Job: keep grit and spark debris out of a lubricated V slideway where the moving casting ends.

Take the way's top plane and the V's centre as datum. The V is 90° and 28 mm deep, with a 6 mm wide relief slot at its root. The casting's end face is square to the way. At three of the four places it runs past the way's end and comes back on. It has two M4 threads, 20 mm either side of centre and 12 mm above the plane. A 1.5 mm steel plate, 60 mm wide, clamps the wiper from outside and clears the way by 2 mm.

The wiper must touch both flanks, hold way oil and add little drag to a hand-wound axis. Four per machine, 480 a year.

Felt suits this job: it soaks up way oil, traps grit and is itself too soft to score a ground flank. The grit that it holds can, so the felt is washed or changed once its edge is loaded. I cut it by laser from 4 mm sheet, since the outline is flat and needs no die.

The lower edge copies the 90° V but stands 0.2 mm proud of both flanks and of the top plane. That light press keeps contact without much drag, provided that the felt is pushed down into the V while its screws are tightened: the holes leave 0.25 mm of play each way, more than the press. Three of the four wipers run off the end of their way and back on, where a sharp edge would shave the felt. Those ends of the V and of the top plane need a 1 mm chamfer. The point is cut off 6 mm wide at the mouth of the relief slot.

The body is 60 mm wide, like the plate, and rises 20 mm above the way. Two 4.5 mm holes match the M4 threads. The plate stops 2 mm short of the way, so it backs the felt almost to its working edge.

The part in CadQuery (millimetres):

```python
"""Vee wiper."""

import math
import cadquery as cq

CLEAR = {3: 3.4, 4: 4.5, 5: 5.5, 6: 6.6, 8: 9, 10: 11, 12: 13.5, 16: 17.5, 20: 22}  # ISO 273, medium

VEE_DEEP = 28
VEE_HALF = VEE_DEEP + 2  # what covers a V
WIPER_T = 4
WIPER_H = 20
WIPER_LIP = 0.2
WIPER_SCREWS = [(-20, 12), (20, 12)]


def mirrored(half):
    """A whole outline from its right half."""
    return [*half, *[(-x, y) for x, y in reversed(half)]]


t = WIPER_T
gap = -WIPER_LIP

root, half = gap * math.sqrt(2) - VEE_DEEP, VEE_HALF
leaf = (
    cq.Workplane("XY")
    .polyline(mirrored([(3, root + 3), (gap - root, gap), (half, gap), (half, WIPER_H)]))
    .close()
    .extrude(t)
    .edges("|Z")
    .edges(">Y")
    .fillet(3)
    .faces(">Z")
    .workplane(origin=(0, 0, t))
    .pushPoints(WIPER_SCREWS)
    .hole(CLEAR[4])
)

result = leaf
```
